A tilting milling head finds upright again with a tapered pin that the operator pushes into the column. This part guides the pin in the head's iron housing. Distances run outward from the head's mounting face, along the pin.

- Pin: 19.98 across, at full diameter from 0 to 80 when seated. It is drawn out by 48.
- Housing: 30 mm bore with its mouth at 92. At 31 the bore opens into a slot where bolt heads pass, and nothing may stand in their way.
- At 83 a 6.5 mm detent ball from above and an M6 set screw from below must both reach the pin.
- To free the taper, an M16 nut on the pin, with a 34.5 mm flange, is run down against this part. With the pin seated the nut stands at 98.
- The pin must not gain play over years of use among coolant and chips.
- We need 60 a year.

Play between pin and guide becomes an error in the upright position, and a bore in plain iron would wear. The guide is therefore a separate bush of O1 tool steel, turned, cross-drilled, hardened through and ground inside and out.

Its 20 mm bore is ground 0.02 larger than the pin, and pressing the bush in takes up part of that. It runs from 32 to 96, so it holds 48 mm of the pin's full diameter both when the pin is seated and when it is drawn. The inner end stops 1 mm short of the slot, clear of the bolt heads.

The outside is 30.04 for a press fit in the 30 bore. A flange 36 across and 4 thick rests on the housing. Without it, the nut that jacks the pin loose could push the bush into the slot. The flange covers the nut's 34.5 and leaves 2 mm between them when the taper is seated.

One 6.8 mm hole through both walls at 83 lets in the ball from above and the set screw from below.

The part in CadQuery (millimetres):

```python
"""Zero pin bush. The detent's ball and the stop screw pass through its cross hole. The origin lies in the mounting face"""

import cadquery as cq

TIGHT = 0.04
COARSE = {4: 0.7, 5: 0.8, 6: 1, 8: 1.25, 10: 1.5, 12: 1.75, 16: 2, 20: 2.5, 24: 3}
SLOT_LIP = 15
SLOT_ROOM_H = 16
ZERO_PIN_D = 20
ZERO_BUSH_D = 30
ZERO_BUSH_X = (SLOT_LIP + SLOT_ROOM_H + 1, 92)
ZERO_BUSH_FLANGE = (36, 4)
ZERO_FACE_X = ZERO_BUSH_X[1] + ZERO_BUSH_FLANGE[1]
DETENT_X = 83
DETENT_SCREW = 8


def core(d, pitch=None):
    """The drill for a tap."""
    return round(d - (pitch or COARSE[d]), 1)


(end, seat), d, flange_d = ZERO_BUSH_X, ZERO_BUSH_D + TIGHT, ZERO_BUSH_FLANGE[0]
bore_r, seat_r, flange_r = ZERO_PIN_D / 2, d / 2, flange_d / 2

bush = (
    cq.Workplane("XZ")
    .moveTo(bore_r, end + 0.5)
    .lineTo(bore_r + 0.5, end)
    .lineTo(seat_r - 1, end)
    .lineTo(seat_r, end + 1)
    # a relief DIN 509 E 0.8 x 0.3 at the shoulder of the ground seat
    .lineTo(seat_r, seat - 2.5)
    .lineTo(seat_r - 0.3, seat - 1.4)
    .lineTo(seat_r - 0.3, seat - 0.8)
    .tangentArcPoint((0.8, 0.8), relative=True)
    .lineTo(flange_r, seat)
    .lineTo(flange_r, ZERO_FACE_X - 0.5)
    .lineTo(flange_r - 0.5, ZERO_FACE_X)
    .lineTo(bore_r + 0.8, ZERO_FACE_X)
    .lineTo(bore_r, ZERO_FACE_X - 0.8)
    .close()
    .revolve(360, (0, 0, 0), (0, 1, 0))
)

cross_hole = (
    cq.Workplane("YZ", origin=(0, 0, DETENT_X))
    .circle(core(DETENT_SCREW) / 2)
    .extrude(flange_d, both=True)
)

result = bush.cut(cross_hole)
```
